Between a small air piston and the cross pin that works a landing gear's lock runs this rod. The two seats are 30.7 mm apart, and both joints are tightened together with 0.1 N m, between a hexagon key in the piston's socket and the cross pin, so no tool grips the rod. The piston has an M2 thread 4.8 mm deep; the cross pin has one 3.7 mm long, right through, and nothing may stick out beyond it. The rod slides in an aluminium guide bore of 2.5 mm. It pushes with up to 50 N and is pulled back by a spring with up to 23 N. The front end is open to damp and dust. One goes in each of 1,200 units a year.

Straightness and a smooth surface matter more than strength. At 2.45 mm across, a push of 50 N is only 50 / 4.71 = 11 MPa, and a rod this short is far from buckling. The diameter follows from the 2.5 mm guide, with 0.05 mm to slide.

I use 303 stainless because it turns and threads easily and doesn't rust at the exposed end. The body is ground centreless after the studs are cut.

Each end steps down to an M2 stud 3.5 mm long, which stays 0.2 mm inside the far side of the cross pin. The steps act as shoulders, so thrust goes through a flat face and the finished length doesn't depend on how far a thread is screwed in.

A 1.5 mm relief, 1 mm long, lets each thread run out and the shoulder seat fully. Tightening loads it most: 0.1 N m pulls an M2 thread with about 250 N, or 250 / 1.77 = 141 MPa, against 13 MPa from the spring. A little over half of the torque, some 55 N mm, also twists the relief, with 16 × 55 / (π × 1.5³) = 83 MPa. Together that makes √(141² + 3 × 83²) = 201 MPa, still under the 240 MPa or so at which annealed 303 yields.

The model, in CadQuery:

```python
"""Piston rod. Shoulders at z = 0 and ROD_L, with an M2 stud beyond each."""

import cadquery as cq

LEAD_IN = 0.3
M2 = 2
CAP_SCREW_Y = 55
PIVOT_Y = -2
STROKE = 17.6  # the cross pin's full travel
CROSS_PIN_Y = PIVOT_Y + STROKE / 2
PILOT_L = 0.7  # plain step on the cylinder's rear cap
CAP_L = 3.6
SPIGOT_L = 3.7
REAR_SPIGOT_L = PILOT_L + SPIGOT_L
GUIDE_D = 2.5
TUBE_Y = CAP_SCREW_Y - CAP_L / 2
PISTON_L = 2.7
BOSS_L = 6.5
AIR_GAP = 0.4  # behind the piston at rest
ROD_D = GUIDE_D - 0.05
STUD_L, STUD_RELIEF_D, STUD_RELIEF_L = 3.5, 1.5, 1
ROD_SEAT_H = 1.7
PISTON_Y = TUBE_Y - REAR_SPIGOT_L - AIR_GAP
ROD_Y = PISTON_Y - PISTON_L - BOSS_L
ROD_L = ROD_Y - CROSS_PIN_Y - ROD_SEAT_H


def half_section(points):
    """A closed outline of (radius, height) points, to be revolved about Z."""
    return cq.Workplane("XZ").polyline(points).close()


stud = [(ROD_D / 2, 0), (STUD_RELIEF_D / 2, 0), (STUD_RELIEF_D / 2, STUD_RELIEF_L), (M2 / 2, STUD_RELIEF_L),
        (M2 / 2, STUD_L - LEAD_IN), (M2 / 2 - LEAD_IN, STUD_L), (0, STUD_L)]
rod = half_section(
    [(r, -z) for r, z in reversed(stud)] + [(r, ROD_L + z) for r, z in stud]
).revolve(360, (0, 0, 0), (0, 1, 0))

result = rod
```
